Inside a flooded arm of a cleaning robot, a gear takes the brush drive from the track wheel. Distances are along the axis, from the arm's inner face.
- It slides onto the wheel's hub: 30 mm round, six grooves 5 mm wide down to radius 12.3 mm.
- It meshes with an idler of 20 teeth, module 2, 20° pressure angle, 12 mm wide from z 5, at 68 mm centre distance. The idler's teeth narrow by 0.6° toward the cover.
- Room: arm plate up to z 3; a ring of the cover from z 19. A locating ring on the plate, bore 35.6 mm, reaches z 8 and must hold the gear centred until the hub enters.
- Stalled brush: 9.75 N m, now and then; about 33 rpm in service.
- Pool water is the only lubricant.
- Two a robot, 6,000 a year.

The centre distance fixes the teeth: 68 mm at module 2 makes 68 teeth in all, so 48 here. A stall puts 9.75 / 0.048 = 203 N on them. Spread evenly on a 12 mm face, with a form factor of about 0.4, that is 21 MPa. But this gear and the idler both narrow toward the cover, so their teeth meet first at the plate's end and, as acetal gives, touch over some 10 mm. The load peaks there at 2 × 203 / 10 = 41 N/mm, or about 50 MPa. Acetal yields at about 65 MPa, which leaves no room for sharp roots: these have a radius of 0.5 mm, which the idler's tips clear. It also runs on wet acetal or steel without grease.

Injection moulding gives teeth and keyed bore in one shot. I keep the sections alike so that it shrinks evenly: a 3.8 mm rim under the teeth and a 2.2 mm web at half height. The teeth are thinned slightly for backlash and narrow by 0.6° for draft.

The hub is 35 mm across, which drops into the locating ring. It runs from z 3.3 to 18.6, longer than the teeth, so plate and cover hold the gear sideways with 0.7 mm of play in all. A 45° chamfer in the bore helps it find the wheel's hub.

The model, in build123d:

```python
"""Wheel gear. Its z = 0 is the foot of the teeth, 5 mm from the arm's inner face; z rises toward the cover."""

import math
from build123d import *

WALL, DRAFT = 3, 1
SLIM_DRAFT = 0.6
FINE_DRAFT = 0.52
SIDES = (-1, 1)
HUB_D = 30
SPLINES = 6
SPLINE_WIDE = 5
SPLINE_ROOT = 12.3
MODULE = 2
GEAR_TEETH = 48
ROOT_R = 0.5  # at the roots of the teeth; the idler's tips clear it
GEAR_Z, GEAR_FACE, GEAR_RIM, GEAR_WEB, GEAR_HUB = 5, 12, 3.8, 2.2, HUB_D + 5  # a stalled brush asks 50 MPa of the teeth
NOSE_Z = 19


def slope(degrees):
    return math.tan(math.radians(degrees))


def polar(r, degrees):
    return r * math.cos(math.radians(degrees)), r * math.sin(math.radians(degrees))


def bends(corners):
    """For each corner: its point, the ways into and out of it, and its radius if it has one."""
    spots = [Vector(c[0], c[1]) for c in corners]
    return [(at, (at - spots[k - 1]).normalized(), (spots[(k + 1) % len(spots)] - at).normalized(), corners[k][2:]) for k, at in enumerate(spots)]


def moved(corners, inset):
    """Corners (u, v) or (u, v, radius) of a closed outline, moved inward by inset."""
    hand = math.copysign(1, sum(at.cross(following).Z for (at, *_), (following, *_) in zip(bends(corners), bends(corners[1:] + corners[:1]))))
    result = []
    for at, before, after, radius in bends(corners):
        at += Vector(0, 0, hand).cross(before + after) * (inset / (1 + before.dot(after)))
        convex = math.copysign(1, before.cross(after).Z * hand)
        result.append((at.X, at.Y, *(max(r - convex * inset, 0.3) for r in radius)))
    return result


def outline(corners, inset=0.0):
    """A closed wire of lines and arcs through the corners, moved inward by inset."""
    turns = []
    for (u, v, *radius), (_, before, after, _) in zip(moved(corners, inset), bends(corners)):
        at, half = Vector(u, v), math.acos(min(before.dot(after), 1)) / 2
        arcs = [[at - before * (r * math.tan(half)), at + (after - before).normalized() * (r / math.cos(half) - r), at + after * (r * math.tan(half))]
                for r in radius]
        turns += arcs or [[at]]
    edges = []
    for turn, following in zip(turns, turns[1:] + turns[:1]):
        edges += [Edge.make_three_point_arc(*turn)] if len(turn) == 3 else []
        edges += [Edge.make_line(turn[-1], following[0])] if (turn[-1] - following[0]).length > 1e-6 else []
    return Wire(edges)


def stack(corners, levels, plane=Plane.XY):
    """A solid through one outline at several (height, inset) levels."""
    return Solid.make_loft([plane * Pos(0, 0, z) * outline(corners, inset) for z, inset in levels], ruled=True)


def prism(corners, start, end, draft=0.0, inset=0.0, plane=Plane.XY):
    """An outline drawn from start to end; a positive draft narrows it toward the end."""
    if draft:
        return stack(corners, [(start, inset), (end, inset + abs(end - start) * slope(draft))], plane)
    return Solid.extrude(Face(plane * Pos(0, 0, start) * outline(corners, inset)), plane.z_dir * (end - start))


def rect(u0, u1, v0, v1, r=0):
    return [(u, v, r) if r else (u, v) for u, v in ((u0, v0), (u1, v0), (u1, v1), (u0, v1))]


def rod(d, start, end, at=(0, 0), draft=0.0, plane=Plane.XY):
    """A round of diameter d at start; a positive draft narrows it toward the end."""
    base = Plane(plane.from_local_coords((*at, start)), plane.x_dir, plane.z_dir * math.copysign(1, end - start))
    length = abs(end - start)
    return Solid.make_cone(d / 2, d / 2 - length * slope(draft), length, base) if draft else Solid.make_cylinder(d / 2, length, base)


def around(shape, count, start=0):
    return [shape.rotate(Axis.Z, start + 360 * k / count) for k in range(count)]


def gear_outline(teeth, z):
    """Involute teeth with one along x and rounded roots, thinned for backlash and, with rising z, for draft."""
    pitch, less = MODULE * teeth / 2, z * slope(SLIM_DRAFT)
    base, root, tip = pitch * math.cos(math.radians(20)), pitch - 1.25 * MODULE - less, pitch + MODULE - less
    foot = root + 0.83 * ROOT_R  # where the rounding meets the leaning flank
    involute = lambda r: math.degrees(math.sqrt(max(r * r / base / base - 1, 0)) - math.acos(min(base / r, 1)))
    half = lambda r: 90 / teeth - math.degrees(0.06 * MODULE / pitch + less / base) + involute(pitch) - involute(r)
    edges = []
    for k in range(teeth):
        spot = lambda r, side, k=k: (*polar(r, 360 * k / teeth + side * half(r)), z)
        start = max(foot, base)
        flank = lambda side: Edge.make_three_point_arc(*(spot(r, side) for r in (start, pitch + 0.2, tip)))
        left, right = Vector(spot(root, 1)), Vector(spot(root, -1, k + 1))
        across, reach = (right - left).normalized(), (Vector(spot(foot, 1)) - left).length
        left, right = left + across * reach, right - across * reach
        edges += [flank(-1), Edge.make_line(spot(tip, -1), spot(tip, 1)), flank(1), Edge.make_tangent_arc(left, -across, spot(foot, 1)),
                  Edge.make_line(left, right), Edge.make_tangent_arc(right, across, spot(foot, -1, k + 1))]
        edges += [Edge.make_line(spot(foot, side), spot(start, side)) for side in SIDES if start > foot]
    return Wire(edges)


def spur_gear(teeth):
    """A toothed rim on z = 0, with a web at half its height."""
    hollow = MODULE * (teeth - 2.5) - 2 * GEAR_RIM
    with BuildPart() as gear:
        add(Solid.make_loft([gear_outline(teeth, z) for z in (0, GEAR_FACE)], ruled=True))
        add([rod(hollow, face, (GEAR_FACE + s * GEAR_WEB) / 2, draft=DRAFT) for face, s in ((0, -1), (GEAR_FACE, 1))], mode=Mode.SUBTRACT)
    return gear.part


def splines(start, end, play):
    """Keys that stand in from the wheel gear's bore; they narrow toward start."""
    key = rect(SPLINE_ROOT + play, HUB_D / 2 + 1, play - SPLINE_WIDE / 2, SPLINE_WIDE / 2 - play)
    return around(prism(key, end, start, FINE_DRAFT), SPLINES)


foot, top = WALL + 0.3 - GEAR_Z, NOSE_Z - GEAR_Z - 0.4
with BuildPart() as gear:
    add([spur_gear(GEAR_TEETH), *(rod(GEAR_HUB, GEAR_FACE / 2, end, draft=DRAFT) for end in (foot, top))])
    add(rod(HUB_D + 0.2, foot, top, draft=FINE_DRAFT).cut(*splines(foot, top, 0.06)), mode=Mode.SUBTRACT)
    add(rod(HUB_D + 1.2, foot, foot + 3.4, draft=45), mode=Mode.SUBTRACT)

result = gear.part
```
